Main body of a tool holder that joins a machining-centre spindle to an ER25 collet. Heights z run from the gauge line toward the nose.

- Spindle, changer, keys: BT40, ISO 7388-2; taper 44.45 at z 0, flange 63 from z 2 to 27.
- Pull stud: 17 pilot, M16 x 2 to 32 deep.
- Collet: seat mouth 25 at z 88.3, 8° a side, 29 deep; 20 kN axial.
- Nut: M32 x 1.5, 42 across; its back reaches z 74.5.
- Stop screw: M16 x 2, 30 long, face set from z 45 to 62; 16 mm shanks follow it. A 6 mm key reaches it from behind.
- Coolant, 80 bar: central, or by two flange inlets 27 off axis, 70° from the slots. M4 x 4 screws close them.
- Data chip: 10 across, 4.6 deep, z 14.5, in one slot's floor.
- 2 kN sideways at z 100; 15,000 rpm.
- 2,000 a year.

Taper and seat rub at every tool change, yet the nose wall is only 2.6 mm between thread root and seat mouth. That calls for a hard skin on a tough core: 20MnCr5, turned from bar, case-hardened and then ground. Reliefs of 17.5 mm behind pilot and seat let the wheel run out.

The stem is 42 mm, as wide as the nut, so it is stiff without costing reach. A cone ends at z 72, 2.5 mm short of the nut's rearmost place.

The stop's thread runs from z 15 to 44. Ahead of it the bore opens to 16.5 mm, so a 16 mm shank can follow the screw back. The coolant drillings meet the bore at z 8.5, behind the screw. Each inlet slants 30° so that drill and key clear the taper.

The chip pocket unbalances the body by 58 g·mm. Two 5 mm holes in the changer groove, beside the opposite slot, take out 56.

The part in FreeCAD (millimetres):

```python
"""Body."""

import math

import FreeCAD as App
import Part
from FreeCAD import Vector

GAUGE_D, TAPER_L, TAPER = 44.45, 65.4, 7 / 24
FLANGE_D, FLANGE_BACK, FLANGE_FRONT = 63, 2, 27
GROOVE_Z, GROOVE_W, GROOVE_D, GROOVE_ANGLE, GROOVE_R = 16.6, 10, 53, 60, 0.7
SLOT_W, SLOT_FLOOR, SLOT_END, SLOT_R = 16.1, 22.6, 23.8, 0.3
SIDE_BEVEL_X, END_BEVEL_X = 29.9, 30.6  # foot of a slot's chamfers; on the two lands only
NECK_D, NECK_Z, NECK_R = 43.6, 0.9, 0.5
EDGE = 0.6
CHIP_D, CHIP_Z, CHIP_R, CHIP_EDGE = 10, 14.5, 0.5, 0.2  # data chip pocket, DIN 69873
CHIP_DEPTH = 4.6
BALANCE_D, BALANCE_ANGLE = 5, 138
BALANCE_DEPTH = 12  # two holes offset the chip pocket
PILOT_D, PILOT_L, TAP_D, TAP_PITCH, STUD_DEPTH = 17, 7, 16, 2, 32
RELIEF_D, RELIEF_W = 17.5, 2  # grinding run-out behind pilot and seat
LEAD_D = 16.5  # 45 degree lead-in of both threads, and the plain bore that lets a 16 shank follow the stop
BORE_D = TAP_D - TAP_PITCH
PORT_ANGLE, PORT_Z = -70, 8.5  # the second port lies opposite
SCREW_D = 4
SCREW_PITCH = 0.7
SCREW_L = 4
SCREW_SUNK = 0.2
INLET_RADIUS, INLET_SLANT, INLET_SUNK = 27, 30, 1.1
PORT_D = SCREW_D - SCREW_PITCH
TAP_LEAD = 1.5 * SCREW_PITCH  # the full thread ends at each screw's tip, which is tight in this lead; drawn plain
SHANK_D, SHANK_R, CONE_FROM, CONE_TO, BLEND_R = 42, 3, 62, 72, 1.5
NOSE_Z = 88.3
THREAD_D = 32
THREAD_LEAD_IN = 1
SEAT_D, SEAT_ANGLE, SEAT_EDGE = 25, 8, 0.3
SEAT_L, STOP_TAP_FROM, STOP_TAP_END = 29, 44, 15
END_D = GAUGE_D - TAPER_L * TAPER
ROOT_W = GROOVE_W - (FLANGE_D - GROOVE_D) * math.tan(math.radians(GROOVE_ANGLE / 2))
SLOT_CENTRE = SLOT_END - SLOT_W / 2
INLET_L = (PORT_Z - FLANGE_BACK) / math.cos(math.radians(INLET_SLANT))
PORT_TAP_DEPTH, INLET_TAP_DEPTH = (sunk + SCREW_L + TAP_LEAD for sunk in (SCREW_SUNK, INLET_SUNK))
LEAD_L = (LEAD_D - TAP_D) / 2
SEAT_Z = NOSE_Z - SEAT_L
SEAT_END_D = SEAT_D - 2 * SEAT_L * math.tan(math.radians(SEAT_ANGLE))

ORIGIN, Z_AXIS, DOWN = Vector(0, 0, 0), Vector(0, 0, 1), Vector(0, 0, -1)


def radial(angle, radius, z):
    """A place on the side of a round piece, with its z axis pointing outward."""
    turn = App.Rotation(Z_AXIS, angle)
    outward = App.Rotation(Vector(1, 1, 1), 120)  # x to y, y to z, z to x
    return App.Placement(turn.multVec(Vector(radius, 0, z)), turn * outward)


def inlet(angle):
    """A place on the back of the flange, with its z axis pointing out of the slanted inlet."""
    turn = App.Rotation(Z_AXIS, angle)
    slant = App.Rotation(Vector(0, 1, 0), 180 - INLET_SLANT)
    return App.Placement(turn.multVec(Vector(INLET_RADIUS, 0, FLANGE_BACK)), turn * slant)


def turned(places, fillets={}, chamfers={}):
    """A round piece from the (diameter, z) of its half section, with the sizes of the worked corners."""
    points = [Vector(d / 2, 0, z) for d, z in places]
    corners = []
    for i, place in enumerate(places):
        corner = points[i]
        to_last = (points[i - 1] - corner).normalize()
        to_next = (points[(i + 1) % len(points)] - corner).normalize()
        back, middle = chamfers.get(place, 0), None
        if place in fillets:
            radius = fillets[place]
            half = to_last.getAngle(to_next) / 2
            back = radius / math.tan(half)
            middle = corner + (to_last + to_next).normalize() * (radius / math.sin(half) - radius)
        corners.append((corner + to_last * back, middle, corner + to_next * back, back))

    edges = []
    for i, (start, middle, end, back) in enumerate(corners):
        edges.append(Part.LineSegment(corners[i - 1][2], start).toShape())
        if middle is not None:
            edges.append(Part.Arc(start, middle, end).toShape())
        elif back:
            edges.append(Part.LineSegment(start, end).toShape())
    return Part.Face(Part.Wire(edges)).revolve(ORIGIN, Z_AXIS, 360)


def screw_hole(place, tap_depth, depth):
    """A coolant drilling with the wider room of its screw."""
    drill = Part.makeCylinder(PORT_D / 2, depth, ORIGIN, DOWN)
    tap = Part.makeCylinder(SCREW_D / 2, tap_depth + depth, Vector(0, 0, -tap_depth))
    return drill.fuse(tap).transformed(place.toMatrix())


PORTS = [radial(PORT_ANGLE + a, FLANGE_D / 2, PORT_Z) for a in (0, 180)]
INLETS = [inlet(PORT_ANGLE + a) for a in (0, 180)]
BALANCE_HOLES = [radial(a, GROOVE_D / 2, GROOVE_Z) for a in (BALANCE_ANGLE, -BALANCE_ANGLE)]


def make_drive_slot():
    """The room of one drive slot, with its floor radius and rim chamfers."""
    depth = FLANGE_D / 2 - SLOT_FLOOR
    x, y, z = SLOT_FLOOR, SLOT_W / 2, SLOT_CENTRE
    outline = Part.Wire([
        Part.LineSegment(Vector(x, y, -z), Vector(x, y, z)).toShape(),
        Part.Arc(Vector(x, y, z), Vector(x, 0, SLOT_END), Vector(x, -y, z)).toShape(),
        Part.LineSegment(Vector(x, -y, z), Vector(x, -y, -z)).toShape(),
        Part.Arc(Vector(x, -y, -z), Vector(x, 0, -SLOT_END), Vector(x, y, -z)).toShape(),
    ])
    slot = Part.Face(outline).extrude(Vector(depth + 1, 0, 0))
    slot = slot.makeFillet(SLOT_R, [e for e in slot.Edges if abs(e.CenterOfMass.x - SLOT_FLOOR) < 0.01])

    rims = []
    for rise in (0, 2):
        x, y, z = SIDE_BEVEL_X + rise, SLOT_W / 2 + rise, SLOT_CENTRE + rise
        rims.append(Part.makePolygon([
            Vector(x, -y, -z), Vector(x, y, -z), Vector(x, y, z), Vector(x, -y, z), Vector(x, -y, -z),
        ]))
    side_bevel = Part.makeLoft(rims, True, True)
    end_bevel = Part.makeCone(SLOT_W / 2, SLOT_W / 2 + 2, 2)
    end_bevel = end_bevel.transformed(radial(0, END_BEVEL_X, SLOT_CENTRE).toMatrix())
    return slot.fuse(side_bevel).fuse(end_bevel)


# Taper, flange and nose
body = turned(
    [
        (0, -TAPER_L), (END_D, -TAPER_L), (GAUGE_D, 0), (NECK_D, NECK_Z), (NECK_D, FLANGE_BACK),
        (FLANGE_D, FLANGE_BACK), (FLANGE_D, GROOVE_Z - GROOVE_W / 2), (GROOVE_D, GROOVE_Z - ROOT_W / 2),
        (GROOVE_D, GROOVE_Z + ROOT_W / 2), (FLANGE_D, GROOVE_Z + GROOVE_W / 2), (FLANGE_D, FLANGE_FRONT),
        (SHANK_D, FLANGE_FRONT), (SHANK_D, CONE_FROM), (THREAD_D, CONE_TO), (THREAD_D, NOSE_Z), (0, NOSE_Z),
    ],
    fillets={
        (NECK_D, FLANGE_BACK): NECK_R,
        (GROOVE_D, GROOVE_Z - ROOT_W / 2): GROOVE_R,
        (GROOVE_D, GROOVE_Z + ROOT_W / 2): GROOVE_R,
        (SHANK_D, FLANGE_FRONT): SHANK_R,
        (SHANK_D, CONE_FROM): BLEND_R,
    },
    chamfers={
        (END_D, -TAPER_L): EDGE,
        (FLANGE_D, FLANGE_BACK): EDGE,
        (FLANGE_D, FLANGE_FRONT): EDGE,
        (THREAD_D, NOSE_Z): THREAD_LEAD_IN,
    },
)

# BT40 stud seat, through bore, stop screw thread and ER25 seat
pilot_z, stud_z = PILOT_L - TAPER_L, STUD_DEPTH - TAPER_L
body = body.cut(turned([
    (0, -TAPER_L), (PILOT_D + 2 * EDGE, -TAPER_L), (PILOT_D, EDGE - TAPER_L), (PILOT_D, pilot_z),
    (RELIEF_D, pilot_z), (RELIEF_D, pilot_z + RELIEF_W), (LEAD_D, pilot_z + RELIEF_W),
    (TAP_D, pilot_z + RELIEF_W + LEAD_L), (TAP_D, stud_z), (BORE_D, stud_z), (BORE_D, STOP_TAP_END),
    (TAP_D, STOP_TAP_END), (TAP_D, STOP_TAP_FROM), (LEAD_D, STOP_TAP_FROM + LEAD_L), (LEAD_D, SEAT_Z - RELIEF_W),
    (RELIEF_D, SEAT_Z - RELIEF_W), (RELIEF_D, SEAT_Z), (SEAT_END_D, SEAT_Z), (SEAT_D, NOSE_Z), (0, NOSE_Z),
]))
seat_rim = [
    e for e in body.Edges
    if abs(e.CenterOfMass.z - NOSE_Z) < 0.01 and abs(e.Length - math.pi * SEAT_D) < 0.01
]
body = body.makeChamfer(SEAT_EDGE, seat_rim)

# Drive slots and chip pocket
slot = make_drive_slot()
body = body.cut([slot, slot.rotated(ORIGIN, Z_AXIS, 180)])
pocket = Part.makeCylinder(CHIP_D / 2, CHIP_DEPTH, ORIGIN, DOWN)
pocket = pocket.makeFillet(CHIP_R, [e for e in pocket.Edges if abs(e.CenterOfMass.z + CHIP_DEPTH) < 0.01])
rim = Part.makeCone(CHIP_D / 2, CHIP_D / 2 + 2 * CHIP_EDGE, 2 * CHIP_EDGE, Vector(0, 0, -CHIP_EDGE))
body = body.cut(pocket.fuse(rim).transformed(radial(0, SLOT_FLOOR, CHIP_Z).toMatrix()))

# Balancing holes
balance_hole = Part.makeCylinder(BALANCE_D / 2, 2 * BALANCE_DEPTH, Vector(0, 0, -BALANCE_DEPTH))
body = body.cut([balance_hole.transformed(place.toMatrix()) for place in BALANCE_HOLES])

# Coolant drillings to the bore, and their inlets in the back of the flange
body = body.cut([screw_hole(place, PORT_TAP_DEPTH, FLANGE_D / 2) for place in PORTS])
body = body.cut([screw_hole(place, INLET_TAP_DEPTH, INLET_L) for place in INLETS])

result = body.removeSplitter()
Part.show(result)
```
